Please design the iron core of a three-phase motor that gives 600 W at 20,000 rpm. The rotor has four poles, so the field changes at 667 Hz. Its magnets are 60 mm long and the rotor is 17.46 mm across; keep 0.3 to 0.5 mm free round it.

The core is bonded into a 35 mm steel bore and passes its heat through it. A solid body surrounds it, and stray flux there would only make heat. An M3 set screw, its tip at radius 16.7, must stop the core from turning against 0.6 N m, whichever way round it is pushed in.

Six coils of 45 turns in 0.475 mm wire go on it, two coil sides to a slot, with 0.2 mm paper round them. We make 2,000 motors a year.

Eddy loss rises with the square of the sheet's thickness. At 667 Hz I therefore take 0.2 mm electrical steel; 0.35 mm sheet would triple that loss. The sheets are stamped, stacked to 60 mm and bonded, so the section is the same throughout.

Six teeth, 4.5 mm wide, carry one coil each. The bore is 18.2, for a 0.37 mm gap. Slot mouths 2 mm wide let the wire in.

The outside is 34.9, which leaves 0.1 for varnish and adhesive. Slot floors lie at 15 mm radius with R2 corners. These keep 2.2 mm of yoke behind them, where sharp corners would leave 1.3 and push flux into the body.

Six grooves, 3.2 wide, lie behind the teeth, where the iron is deepest. Any one of them takes the screw's tip.

The part in CadQuery (millimetres):

```python
"""Stator core."""

from math import cos, radians, tan
import cadquery as cq

CORE_L = 60
CORE_SEAT_D = 35
CORE_PLAY = 0.1
CORE_BORE = 18.2
TEETH, TOOTH_W, SLOT_IN, SLOT_OUT, SLOT_R, SLOT_MOUTH = 6, 4.5, 9.9, 15, 0.8, 2
SLOT_FLOOR_R = 2  # keeps the yoke deep behind the slot's corners, and so the flux out of the solid sleeve
KEYWAY_W, KEYWAY_DEEP = 3.2, 0.8


def slot():
    """The stator slot on the x axis."""
    half = radians(180 / TEETH)
    corners = [(x, x * tan(half) - TOOTH_W / 2 / cos(half)) for x in (SLOT_IN, SLOT_OUT)]
    points = [(x, -y) for x, y in corners] + corners[::-1]
    return (
        cq.Sketch()
        .polygon(points + points[:1])
        .vertices("<X")
        .fillet(SLOT_R)
        .reset()
        .vertices(">X")
        .fillet(SLOT_FLOOR_R)
        .reset()
    )


slot_cutter = cq.Workplane("XY").placeSketch(slot()).extrude(CORE_L)

core = (
    cq.Workplane("XY")
    .circle((CORE_SEAT_D - CORE_PLAY) / 2)
    .circle(CORE_BORE / 2)
    .extrude(CORE_L)
    .polarArray(0, 180 / TEETH, 360, TEETH)
    .eachpoint(slot_cutter.val(), combine="cut")
    .polarArray(CORE_BORE / 2, 180 / TEETH, 360, TEETH)
    .rect(2 * SLOT_MOUTH, SLOT_MOUTH)
    .extrude(CORE_L, combine="cut")
    .polarArray(CORE_SEAT_D / 2, 0, 360, TEETH)  # any one of these takes the set screw's tip
    .rect(2 * KEYWAY_DEEP, KEYWAY_W)
    .extrude(CORE_L, combine="cut")
)

result = core
```
